This is the link between shoulder and elbow of an indoor six-axis robot, 600 a year. Origin on the shoulder axis; x rearward, y across, z up. The elbow axis is parallel, at z 300.

Shoulder end: it turns between faces at y ±64. Left, a reducer seats at y −38 (body Ø113, flange Ø138, twelve M5 on 126 mm). Right, a 78 × 10 mm bearing ends at y 62.

Elbow end: it straddles a 124 mm wide link. A Ø62 drive plate (left) and Ø54 hollow trunnion (right) bolt on at y ±80. A 60 mm square motor, 116 mm long, enters from the left at x 24, z 140. Cables run from the right bearing to the trunnion.

Rubber stop pads, 72 × 20 × 8 mm, have their outer faces centred on x 87, z 58 (facing rearward), x −38, z 175 (facing forward, 28° up) and x 26, z 193 (facing up, 23° rearward). Peak torque is 395 N m at the shoulder, 127 at the elbow.

Two joints, a motor and a cable run have to share one stiff link, so it is a hollow body: a barrel below, a waist, and a fork above. I sand cast it in A356, parted on the midplane, with one core for the hollow and one for the fork.

The waist is 116 mm wide with 7 mm side walls, and flares into cheeks 16 mm thick. A window in the left cheek takes the motor, and one in the right passes the cables.

Faces to be machined carry 2.5 mm of stock. The fork's inner faces are milled to y ±64 out to 84 mm from the elbow axis, which leaves 2 mm each side of the link. The barrel's right wall is 14 mm thick, so 4 mm remains behind the 10 mm bearing.

The rear pad takes 395 / 0.058 = 6.8 kN, so it sits in a milled pocket on its own boss. The two forearm pads sit in the saddle between the cheeks.

CAD program (CadQuery, mm):

```python
"""Upper arm."""

import math
import cadquery as cq

UPPER_ARM = 300
ELBOW_OFFSET = 30
DRAFT = 1.2  # degrees, on castings and mouldings
STOCK = 2.5  # left on cast faces that are machined
PRINT = 22  # how far a core reaches out of its casting
LEAD = 0.5  # lead-in chamfer
PITCH = {3: 0.5, 4: 0.7, 5: 0.8, 6: 1, 8: 1.25, 12: 1}
CENTRE = [(0, 0)]


def ring(pcd, angles, start=0):
    """Spots on a bolt circle: a number of them evenly spaced, or at the angles given."""
    angles = [start + k * 360 / angles for k in range(angles)] if isinstance(angles, int) else angles
    return [(pcd / 2 * math.cos(math.radians(a)), pcd / 2 * math.sin(math.radians(a))) for a in angles]


def pairs(*spots):
    """Each spot, and its mirror image across the face's x axis."""
    return [(u, way * v) for u, v in spots for way in ((1, -1) if v else (1,))]


def level(z, way=1, x=0):
    """A face that looks up or down."""
    return cq.Plane((x, 0, z), (1, 0, 0), (0, 0, way))


def side(y, x=0, z=0, lean=0):
    """A face that looks outward at y; its x axis leans from the piece's."""
    return cq.Plane((x, y, z), (math.cos(math.radians(lean)), 0, math.sin(math.radians(lean))), (0, 1 if y > 0 else -1, 0))


def end(x, way=1, z=0):
    """A face that looks to the rear or the front; its x axis points up."""
    return cq.Plane((x, 0, z), (0, 0, 1), (way, 0, 0))


def offset(face, d):
    """A face moved along its normal."""
    return cq.Plane(face.origin + face.zDir * d, face.xDir, face.zDir)


MOTOR_400 = dict(frame=60)
J2_UNIT = dict(od=138, seat=25, body=113, spots=ring(126, 12))
DOWEL = 4
J3_BELT = dict(pitch=5, teeth=105, driven=48, driver=32)


def pitch_radii(belt):
    return [n * belt["pitch"] / math.tau for n in (belt["driven"], belt["driver"])]


def centres(belt):
    """The distance between the pulleys at which the belt is taut."""
    r1, r2 = pitch_radii(belt)
    b = belt["pitch"] * belt["teeth"] - math.pi * (r1 + r2)
    return (b + math.sqrt(b * b - 8 * (r1 - r2) ** 2)) / 4


B6812 = dict(od=78, width=10)
NIP = 0.01  # a seat is this much under its outer ring (M6)
HUB, CHEEK_IN, CHEEK_OUT = 62, 64, 80  # all cheeks are milled on both sides
CHEEK_RAW = 65.5  # below the milled inner face a cheek stays as cast, and stands back
UNIT_PROUD = 1  # a reducer's output face stands this far out of its link
J3_PLATE = dict(spigot=62, spots=ring(75, 12, 15), dowel=ring(75, [180]))
J3_TRUNNION = dict(spigot=54, spots=ring(69, 4, 45))
PAD_WIDE, PAD_PROUD = 20, 5
PAD_LONG, PAD_THICK, PAD_CORNER, PAD_PLAY, PAD_WALL = 72, 8, 8, 0.3, 5
J3_STOPS = (-62, 203)


def swung(face, axis, angle):
    """Where a face of a link lies on the link below it, with their joint at an angle."""
    return cq.Plane(cq.Location((axis[0], 0, axis[1]), (0, 1, 0), angle) * cq.Location(face))


BRACKET_SPOTS = pairs((-9, 5))  # from the face of the upright


def bracket_spots(u, v, turn):
    """The two screws of a cable bracket whose upright stands at u, v."""
    upright = cq.Location((u, v, 0), (0, 0, 1), turn)
    return [(upright * cq.Location((*s, 0))).toTuple()[0][:2] for s in BRACKET_SPOTS]


GYRO_SPOTS = [(-16, 0), (16, 0)]


def moved(spots, du, dv):
    return [(u + du, v + dv) for u, v in spots]


J2_ZERO = [(0, -56)]
J3_ZERO = [(0, -48)]
ARM_LEAN, ARM_OUTLINE = -81.5, [(0, 0, 59), (156, 0, 61)]
ARM_COVER_SPOTS = pairs((0, 51.5), (146, 53.5))
BARREL_R, ARM_WALL = 76, 7
BEARING_WALL, BEARING_BOSS = 14, 94  # the barrel's right wall, which keeps its thickness this far across behind the support bearing
NECK = [(4, -70, 72, 58, 8), (26, -69, 77, 58, 11), (46, -61, 79, 58, 16), (66, -50, 81, 58, 22), (86, -44, 82, 62, 25),
        (106, -42, 84, 70, 22), (126, -41, 86, 75, 16), (146, -35, 81, 76, 12)]
SADDLE, SADDLE_BLEND = [(-59, 125), (-25, 189), (9, 195), (52, 177), (96, 125)], 10
CHEEK_FACE_R = 84  # the milled inner faces reach this far from J3
J3_PLATE_SPOTS = pairs((-41, 18), (40, 12))  # from the motor's axis
STOP_Z, STOP_X, EYE_X, EYE_Y = 58, 82, 67, 57
ARM_LEFT, ARM_RIGHT = (side(y, 0, UPPER_ARM, ARM_LEAN) for y in (-CHEEK_OUT, CHEEK_OUT))
ARM_BRACKET, ARM_GYRO, ARM_BOND = (104, 10, -90), (76, -34), (92, 40)  # on the right cheek
ARC_R = 66  # from J3, the elbow axis, to the stop pin in each cheek, which backs up the pads of J3
STOP_PIN = 8
STOP_PIN_ANGLE = -89
INLET_Y, INLET_ANGLE = -31, 255  # the grease inlet of J2
INLET_FACE = cq.Plane(cq.Location((0, 0, 0), (0, 1, 0), 90 - INLET_ANGLE) * cq.Location((0, INLET_Y, BARREL_R)))
GREASE_INLET = ("grease inlet", INLET_FACE, CENTRE, "tap", 6, 22)
J2_SEAT = HUB + UNIT_PROUD - J2_UNIT["seat"]
ARM_HOLES = [  # name, face, spots, kind, diameter, depth
    ("reducer recess", side(-HUB), CENTRE, "mill", J2_UNIT["od"] + 2, HUB - J2_SEAT),
    ("reducer seat", side(-J2_SEAT), CENTRE, "bore", J2_UNIT["body"], 15),
    ("reducer screws", side(-J2_SEAT), J2_UNIT["spots"], "tap", 5, 16),
    ("bearing seat", side(HUB), CENTRE, "bore", B6812["od"] - NIP, B6812["width"]),
    ("bearing shoulder", side(HUB - B6812["width"]), CENTRE, "mill", B6812["od"] - 5, 6),
    ("drive plate seat", ARM_LEFT, CENTRE, "bore", J3_PLATE["spigot"], 17 + STOCK),
    ("drive plate screws", ARM_LEFT, J3_PLATE["spots"], "tap", 4, 10),
    ("drive plate dowel", ARM_LEFT, J3_PLATE["dowel"], "ream", DOWEL, 7),
    ("motor plate screws", ARM_LEFT, moved(J3_PLATE_SPOTS, centres(J3_BELT), 0), "tap", 4, 10),
    ("left cover screws", ARM_LEFT, ARM_COVER_SPOTS, "tap", 4, 9),
    ("trunnion seat", ARM_RIGHT, CENTRE, "bore", J3_TRUNNION["spigot"], 17 + STOCK),
    ("trunnion screws", ARM_RIGHT, J3_TRUNNION["spots"], "tap", 4, 10),
    ("right cover screws", ARM_RIGHT, ARM_COVER_SPOTS, "tap", 4, 9),
    ("bracket and gyro screws", ARM_RIGHT, bracket_spots(*ARM_BRACKET) + moved(GYRO_SPOTS, *ARM_GYRO), "tap", 3, 8),
    ("earth screw", ARM_RIGHT, [ARM_BOND], "tap", 4, 10),
    ("J2 zero pin", side(HUB), J2_ZERO, "ream", DOWEL, 6),
    ("J3 zero pin", side(CHEEK_OUT, 0, UPPER_ARM), J3_ZERO, "ream", DOWEL, 17),
    *(("stop pin", side(y * CHEEK_OUT, 0, UPPER_ARM, STOP_PIN_ANGLE), [(ARC_R, 0)], "ream", STOP_PIN - 2 * NIP, 17) for y in (-1, 1)),
    *(("lifting eye face", side(y * (EYE_Y + 3)), [(EYE_X, -y * STOP_Z)], "mill", 18, 3) for y in (-1, 1)),
    ("left lifting eye", side(-EYE_Y), [(EYE_X, STOP_Z)], "tap", 6, 12),
    ("right lifting eye", side(EYE_Y), [(EYE_X, -STOP_Z)], "tap", 6, 12),
]
ELBOW_TOP = 88
ROOT_HALF = 54
J2_REAR_PAD = end(STOP_X + PAD_PROUD, z=STOP_Z)
J3_FRONT_PAD = swung(level(ELBOW_OFFSET - ROOT_HALF - 1, x=-128), (0, UPPER_ARM), J3_STOPS[0])
J3_REAR_PAD = swung(level(ELBOW_TOP, -1, x=-66), (0, UPPER_ARM), J3_STOPS[1])
ARM_PADS = J2_REAR_PAD, J3_FRONT_PAD, J3_REAR_PAD


def rounded(*corners):
    """The rounds (x, y, radius) that blend the corners (x, y, radius) of an anticlockwise polygon; a hollow one has a negative radius."""
    rounds = []
    for before, (x, y, r), after in zip(corners[-1:] + corners[:-1], corners, corners[1:] + corners[:1]):
        a, b = (cq.Vector(p[0] - x, p[1] - y, 0).normalized() for p in (before, after))
        turn = b.cross(a).z
        centre = cq.Vector(x, y, 0) + (a + b) * (r / abs(turn))
        rounds.append((centre.x, centre.y, math.copysign(r, turn)))
    return rounds


def oblong(x0, x1, y0, y1, r):
    return rounded((x0, y0, r), (x1, y0, r), (x1, y1, r), (x0, y1, r))


def contour(rounds, inset=0):
    """For each round: where the outline meets it, its middle, where it leaves it, and its radius."""
    rounds = [(x, y, r - inset) for x, y, r in rounds]
    normals = [math.atan2(b[1] - a[1], b[0] - a[0]) - math.acos((a[2] - b[2]) / math.dist(a[:2], b[:2])) for a, b in zip(rounds, rounds[1:] + rounds[:1])]
    arcs = []
    for (x, y, r), first, last in zip(rounds, normals[-1:] + normals[:-1], normals):
        turn = (last - first) % math.tau - (math.tau if r < 0 else 0)
        arcs.append((*((x + r * math.cos(first + turn * f), y + r * math.sin(first + turn * f)) for f in (0, 0.5, 1)), r))
    return arcs


def outline(rounds, inset=0, on="XY"):
    """A closed wire of rounds joined by their tangents."""
    sketch = cq.Workplane(on)
    if len(rounds) == 1:
        return sketch.moveTo(*rounds[0][:2]).circle(rounds[0][2] - inset)
    arcs = contour(rounds, inset)
    sketch = sketch.moveTo(*arcs[0][0])
    for arc, following in zip(arcs, arcs[1:] + arcs[:1]):
        sketch = sketch.threePointArc(arc[1], arc[2]).lineTo(*following[0])
    return sketch.close()


def prism(face, rounds, height, edge=0, inset=0, draft=DRAFT):
    """An outline raised from a face with draft, its far edge rounded."""
    body = outline(rounds, inset).extrude(height, taper=draft)
    if edge:
        body = body.faces(">Z").edges().fillet(edge)
    return cq.Workplane(obj=body.val().moved(cq.Location(face)))


def slab(rounds, left, right=None, edge=0, inset=0, on=cq.Plane.named("XZ")):
    """A side outline drawn out to both sides of the parting plane y = 0."""
    parting = cq.Plane((on.origin.x, 0, on.origin.z), on.xDir, (0, -1, 0))
    return prism(parting, rounds, right or left, edge, inset).mirror("XZ").union(prism(parting, rounds, left, edge, inset))


def rod(face, d, start, stop):
    """A round bar along a face's normal."""
    return cq.Workplane(offset(face, start)).circle(d / 2).extrude(stop - start)


def turned(profile):
    """A profile of (radius, height) turned about z."""
    return cq.Workplane("XZ").polyline(profile).close().revolve(360, (0, 0, 0), (0, 1, 0))


def hole_profile(kind, d, depth):
    """Half the section of one hole: a thread has its tap drill below it, a seat its lead-in."""
    r, low = d / 2, -depth
    if kind == "tap":
        core, deeper = r - PITCH[d] / 2, low - 2.5 * PITCH[d]
        return [(0, deeper), (core, deeper), (core, low), (r, low), (r, 0), (0, 0)]
    if kind == "ream":
        return [(0, low - 1), (r - 0.1, low - 1), (r - 0.1, low), (r, low), (r, 0), (0, 0)]
    return [(0, low), (r, low), *([(r, -LEAD), (r + LEAD, 0)] if kind == "bore" else [(r, 0)]), (0, 0)]


def cutters(face, spots, kind, d, depth):
    """The metal that one row of a hole table takes away."""
    cutter = turned(hole_profile(kind, d, depth)).val()
    return cq.Workplane(face).pushPoints(spots).eachpoint(lambda spot: cutter.moved(spot), useLocalCoordinates=True)


def opening(face, d, deep):
    """The core of a bore that is machined to d: from deep below the face out to its print."""
    return prism(offset(face, -deep), [(0, 0, d / 2 - STOCK)], deep + PRINT)


PAD_RIM = oblong(-PAD_WIDE / 2, PAD_WIDE / 2, -PAD_LONG / 2, PAD_LONG / 2, PAD_CORNER)


def pad_boss(face, deep):
    half = PAD_WIDE / 2 + PAD_WALL
    return slab(oblong(-half, half, PAD_PROUD, PAD_PROUD + deep, 3), PAD_LONG / 2 + PAD_WALL, edge=1.5, on=face)


def pad_pocket(face):
    return prism(offset(face, -PAD_THICK), PAD_RIM, PAD_THICK, inset=-PAD_PLAY, draft=0)


def neck():
    """The waist of the upper arm, which flares from the barrel into the fork."""
    sections = []
    for z, front, rear, half, r in NECK:
        lean = half * math.tan(math.radians(2))
        rounds = rounded((front + lean, -half, r), (rear - lean, -half, r), (rear, 0, 60), (rear - lean, half, r), (front + lean, half, r), (front, 0, 60))
        sections.append(outline(rounds, on=level(z)).val())
    return cq.Workplane(obj=cq.Solid.makeLoft(sections))


def crotch():
    """The gap of the upper fork as cast: a saddle that blends into both cheeks, which have stock round J3."""
    (front, _), (rear, _), top = SADDLE[0], SADDLE[-1], 2 * UPPER_ARM
    rounds = rounded((*SADDLE[0], 12), *((*corner, 4) for corner in SADDLE[1:-1]), (*SADDLE[-1], 12), (rear + UPPER_ARM, top, 12), (front - UPPER_ARM, top, 12))
    gap = outline(rounds, on=offset(cq.Plane.named("XZ"), -CHEEK_RAW)).extrude(2 * CHEEK_RAW)
    gap = gap.edges("not |Y").fillet(SADDLE_BLEND)
    for y in (-1, 1):
        gap = gap.cut(prism(side(y * (CHEEK_IN - STOCK), 0, UPPER_ARM), [(0, 0, CHEEK_FACE_R - 5)], 5, draft=-45))
    return gap


def arm_shape():
    return (
        slab(ARM_OUTLINE, CHEEK_OUT + STOCK, inset=-1.7, on=ARM_LEFT)
        .union(neck())
        .union(slab([(0, 0, BARREL_R + 0.5)], HUB + STOCK))
        .cut(crotch())
        .union(slab([(EYE_X, STOP_Z, 10)], EYE_Y + 2, edge=1.5))  # boss for the lifting eyes; screws plug their threads
        .union(pad_boss(J2_REAR_PAD, 9))
    )


def arm_room():
    """The hollow of the upper arm with its windows."""
    u, half = centres(J3_BELT), MOTOR_400["frame"] / 2
    hollow = (
        slab(rounded((-58, 20, 12), (69, 20, 12), (76, 138, 22), (50, 169, 22), (10, 186, 22), (-20, 180, 20), (-31, 159, 22), (-35, 80, 60)), 51, edge=17)
        .cut(rod(side(14 - J2_SEAT), 2 * BARREL_R + 1, 0, 60))
        .cut(rod(side(HUB), BEARING_BOSS, -BEARING_WALL, 0))
        .cut(rod(side(-1, EYE_X, STOP_Z), 27, -70, -38))
        .cut(rod(side(-1, EYE_X, STOP_Z), 26, 36, 70))
    )
    room = (
        slab([(0, 0, BARREL_R - ARM_WALL)], J2_SEAT - 14, HUB - BEARING_WALL, edge=3)
        .union(hollow)
        .union(opening(side(-J2_SEAT), J2_UNIT["body"], 20))
        .union(opening(side(-HUB), J2_UNIT["od"] + 2, HUB - J2_SEAT - STOCK))
        .union(opening(side(HUB), B6812["od"] - 5, 20))
    )
    for deep, corner in ((12, 9), (60, 26)):  # motor window: for the flange with its screws, and for the frame
        room = room.union(prism(offset(ARM_LEFT, -deep), oblong(u - half - 5, u + half + 4, -half - 4, half + 4, corner), deep + PRINT))
    return room.union(prism(offset(ARM_RIGHT, -50), oblong(u - half - 4, u + half + 8, -half - 4, half + 4, 26), 50 + PRINT))  # cable window


def arm_eyes():
    return [opening(ARM_LEFT, J3_PLATE["spigot"], 20), opening(ARM_RIGHT, J3_TRUNNION["spigot"], 20)]


part = arm_shape().cut(arm_room())
for eye in arm_eyes():
    part = part.cut(eye)
part = part.intersect(cq.Workplane("XY").box(1000, 2 * CHEEK_OUT, 1000))
for y in (-HUB, HUB):
    part = part.cut(rod(side(y), 2 * BARREL_R + 2, 0, 5))
part = part.cut(rod(side(CHEEK_IN, 0, UPPER_ARM), 2 * CHEEK_FACE_R, -2 * CHEEK_IN, 0))
for face in ARM_PADS:
    part = part.cut(pad_pocket(face))
for _, face, spots, kind, d, depth in ARM_HOLES + [GREASE_INLET]:
    part = part.cut(cutters(face, spots, kind, d, depth))

result = part
```
